Design the turning face of a robot's wrist drive: it joins the gear to the next link and closes the grease space. Three per arm make 1,200 a year.

Heights run outward from the gear's brim face. The gear's output ring is 60 mm across and ends at 27, with an O-ring in that end, in a groove from 44.6 to 48.8 mm across. Twelve M3 on 54 mm from 15° go through it into threads 7 mm deep that start at 17. The next link has a 68 H8 register from 26 to 36, a clearance hole for a 4 mm dowel at 0° on a 36 mm circle, and on that circle six M5x16 from 30°, with 8 mm of each inside the link. A 68 mm lip seal runs on you between 20.4 and 25.4. Fixed screw heads on 74 mm reach up to 19.

A cable tube of 14 ±0.1 mm is bonded in the middle. Peak torque is 54 N m. Coolant mist outside, grease inside.

One cap does all of this: 67.9 mm across, with a 9 mm web and a skirt that drops over the gear's ring. The outside of the skirt is both the register for the next link and the track for the lip seal, so it is turned to Ra 0.8 and anodised against wear. It ends at 19.5, just above the fixed screw heads.

The M5 have only 8 mm of thread, so the material is 7075-T6. At 8.9 kN and friction 0.15 they pass 6 x 8,900 x 0.15 x 0.018 = 144 N m, against 54. Their holes are tapped through, and thread lock seals them.

The twelve M3 heads are sunk 4.5 mm, below the face on which the link lies. That leaves 4.5 mm under the heads, and M3x20 screws then have 5.5 mm in the bearing ring. The dowel's hole is blind, so the pin can't walk into the gear. The middle bore is 14.25 mm, which takes the thickest tube and leaves room for epoxy.

The model, in build123d:

```python
"""Wrist output flange."""

from types import SimpleNamespace as Sizes
from build123d import *

LEAD_IN = 0.5  # chamfer on pilots, bores and shaft ends
LINK_PLAY = 0.1  # off the flange's outside diameter, so that it enters the next link's register
DOWEL_GRIP = 0.02
CLEAR = {2: 2.4, 3: 3.4, 4: 4.5, 5: 5.5, 6: 6.6, 8: 9}
HEAD = {2: 3.8, 3: 5.5, 4: 7, 5: 8.5, 6: 10, 8: 13}  # ISO 4762
PLATE_T = 2.5
REAR_WALL = 7
RING_SCREWS, RING_START = 12, 15  # on the fixed and on the output bolt circle
RACE_RIB = 1.5
DOWEL = 4
DOWEL_DEPTH = 5
TUBE_PLAY = 0.25  # in its seat and its bearing: more than the stock scatters. It is set in epoxy, on a mandrel that centres it on the flange's register
RING_TOP = 5.5
MR30, PLUG_STROKE = (11.8, 5.2, 15), 10  # socket with its plug, and the room to pull the motor's plug
LARGE = Sizes(name="Large", wall=29.5, bearing=(30, 42, 7), bearing_name="ball bearing 6806-2Z/C3, 30 x 42 x 7", front=(35, 47, 7),
              front_name="ball bearing 6807-2Z/C3, 35 x 47 x 7",
              seal=45, bore=22, plug_circle=29.5, plug_screws=6, plug_screw=3, tube=20, tube_stock=0.2, tube_wall=1.5, tube_length=125,
              tube_name="Large", felt=24, hub=28, flat=1, core=1.7,
              brake=64, brake_length=16, brake_name="Shoulder", brake_circle=56, brake_torque=2, brake_grams=270,
              ring_bore=25, ring=36, code_ring=36, post_circle=72, post=25, board=82, board_hole=22, face=53, lanes=4,
              sockets={"power in": (38, 33), "bus in": (322, 34), "bus out": (276, 34), "motor": (60, 35.5),
                       "brake": (160, 36.5), "encoder": (200, 36.5)})
SMALL = Sizes(name="Small", wall=26.5, bearing=(20, 32, 7), bearing_name="ball bearing 6804-2Z/C3, 20 x 32 x 7", front=(25, 37, 7),
              front_name="ball bearing 6805-2Z/C3, 25 x 37 x 7",
              seal=35, bore=15, plug_circle=20.5, plug_screws=6, plug_screw=2, tube=14, tube_stock=0.1, tube_wall=0.5, tube_length=100,
              tube_name="Small", felt=17, hub=19, flat=0.7, core=1.4,
              brake=48, brake_length=12.5, brake_name="Wrist", brake_circle=41, brake_torque=0.7, brake_grams=130,
              ring_bore=17.5, ring=26, code_ring=28, post_circle=56, post=20, board=66, board_hole=15.5, face=36, lanes=2,
              sockets={"power in": (31, 26.5), "power out": (89, 26.5), "bus in": (324, 28), "bus out": (276, 28), "motor": (60, 27.5),
                       "brake": (160, 28.5), "encoder": (200, 28.5)})
LONG = Sizes(**{**vars(SMALL), **dict(wall=29.5, face=42, tube_name="Long", tube_length=114, post=25,  # for a longer gear, motor and brake
                                      brake_name="Elbow", brake_length=17.5, brake_torque=1.2, brake_grams=190)})
SHOULDER_JOINT = Sizes(name="Shoulder", rear=LARGE, gear=32, ratio=121, gear_rated="178 N m", rated=175, peak=330, speed=150, torque=1.95,
                       race=142, rollers=116, track=3.5, race_bore=86, brim=3, race_top=23, inner_top=25, spline=110, spline_top=42, cup=81, nose=29, o_ring=86,
                       ring_screw=5, mount_circle=132, mount_length=45, out_circle=100, out_length=30, out_seat=47.5, seat_ring=15, seat_thread=14.5,
                       pilot=120, seam=37, lip_seal=7, link_screw=6, link_screws=10, link_circle=56, link_length=20, bulkhead=10, way=36,
                       stator=110, stack=15, winding=5, stator_bore=88, rim=2.2, slots=27, poles=24, rotor_rim=5.5, rotor_bore=51,
                       case=116, motor_grams=(355, 125, 249))
ELBOW_JOINT = Sizes(name="Elbow", rear=LONG, gear=25, ratio=121, gear_rated="87 N m, slim brim to order", rated=85, peak=150, speed=150, torque=0.95,
                    race=96, rollers=79, track=2.5, race_bore=67, brim=2, race_top=12, inner_top=23, spline=80, spline_top=33, cup=63, nose=25, o_ring=65,
                    ring_screw=3, mount_circle=90, mount_length=30, out_circle=74, out_length=20, out_seat=37.5, seat_ring=10, seat_thread=11,
                    pilot=84, seam=21, lip_seal=4, link_screw=5, link_screws=8, link_circle=42, link_length=16, bulkhead=8, way=20,
                    stator=78, stack=16, winding=4.5, stator_bore=60, rim=2, slots=18, poles=16, rotor_rim=5, rotor_bore=32,
                    case=82, motor_grams=(216, 58, 149))
WRIST_JOINT = Sizes(name="Wrist", rear=SMALL, gear=17, ratio=101, gear_rated="31 N m at 2000 rpm, 51 N m permitted mean",
                    rated=34, peak=54, speed=180, torque=0.45,
                    race=80, rollers=63, track=2, race_bore=47, brim=2, race_top=16, inner_top=17, spline=60, spline_top=27, cup=43, nose=19, o_ring=45,
                    ring_screw=3, mount_circle=74, mount_length=35, out_circle=54, out_length=20, out_seat=31.5, seat_ring=10, seat_thread=11,
                    pilot=68, seam=26, lip_seal=5, link_screw=5, link_screws=6, link_circle=36, link_length=16, bulkhead=8, way=20,
                    stator=62, stack=14, winding=4, stator_bore=46, rim=1.6, slots=18, poles=16, rotor_rim=4, rotor_bore=26,
                    case=66, motor_grams=(130, 35, 82))
for s in (SHOULDER_JOINT, ELBOW_JOINT, WRIST_JOINT):
    s.stack_top = -PLATE_T - 1 - s.winding
    s.stack_low = s.stack_top - s.stack
    s.back = -s.rear.wall - REAR_WALL  # the housing's rear face
    s.face = s.rear.face  # the output flange's face
    s.mouth = s.face - s.seam  # how far the flange enters the next link
    s.well, s.seal_bore = s.race + 0.6, s.race + 2
    s.flange_low = s.seam - s.lip_seal - 1.5
    s.race_pilot = s.rollers + 1 + 2 * RACE_RIB
    s.tail = s.back - s.rear.brake_length - RING_TOP  # the shaft's rear end
    s.relief = MR30[2] + PLUG_STROKE - s.rear.post  # a step in the rear face, under the motor's plug
    s.coils = (s.stator_bore + 2.6, s.stator - 2 * s.rim)
    s.wide = s.coils[0] / 2 > s.rear.sockets["motor"][1]  # its windings lie further out than its plug
UP, DOWN = (Align.CENTER, Align.CENTER, Align.MIN), (Align.CENTER, Align.CENTER, Align.MAX)


def outline(steps):
    """(radius, z) corners of a turned section from (diameter, z) or (diameter, z, chamfer)."""
    corners, points = [Vector(step[0] / 2, step[1]) for step in steps], []
    for k, step in enumerate(steps):
        sides = (corners[k - 1], corners[(k + 1) % len(steps)])
        points += [corners[k] + (side - corners[k]).normalized() * step[2] for side in sides] if len(step) > 2 else [corners[k]]
    return [(p.X, p.Y) for k, p in enumerate(points) if (p - points[k - 1]).length > 1e-6]


def half_section(steps, on=Plane.XY):
    """The face that is revolved about the z axis of a plane."""
    return Face(Wire.make_polygon([on.from_local_coords((r, 0, z)) for r, z in outline(steps)]))


def circle_of(diameter, count, start=0, z=0):
    return [Rot(0, 0, start + 360 * k / count) * Pos(diameter / 2, 0, z) for k in range(count)]


def drill(places, d, depth):
    with Locations(*places):
        Cylinder(d / 2, depth, align=DOWN, mode=Mode.SUBTRACT)


def sink(places, d, height):
    """A counterbore or spot face, from its floor upward."""
    with Locations(*places):
        Cylinder(d / 2, height, align=UP, mode=Mode.SUBTRACT)


def dowel_seat(places):
    """Reamed and blind, so that the pin can't walk."""
    drill(places, DOWEL - DOWEL_GRIP, DOWEL_DEPTH)
    drill(places, DOWEL - 0.2, DOWEL_DEPTH + 1)


def output_holes(s, z):
    return circle_of(s.out_circle, RING_SCREWS, RING_START, z)


def link_holes(s, z):
    return circle_of(s.link_circle, s.link_screws, 180 / s.link_screws, z)


def dowel_hole(s, z):
    return circle_of(s.link_circle, 1, 0, z)


def output_flange_steps(s):
    outside = s.pilot - LINK_PLAY
    return [(0, s.spline_top), (s.spline, s.spline_top), (s.spline, s.flange_low, LEAD_IN), (outside, s.flange_low, LEAD_IN), (outside, s.face, 1), (0, s.face)]


s = WRIST_JOINT

web = s.face - s.spline_top
with BuildPart() as flange:
    revolve(half_section(output_flange_steps(s)), Axis.Z)
    drill(output_holes(s, s.face), CLEAR[s.ring_screw], web)
    sink(output_holes(s, s.out_seat), HEAD[s.ring_screw] + 1, web)
    drill(link_holes(s, s.face), s.link_screw, web)  # tapped through; the thread lock seals them against the grease
    dowel_seat(dowel_hole(s, s.face))
    with Locations((0, 0, s.face)):
        CounterSinkHole((s.rear.tube + TUBE_PLAY) / 2, (s.rear.tube + TUBE_PLAY) / 2 + LEAD_IN, web, 90)

result = flange.part
```
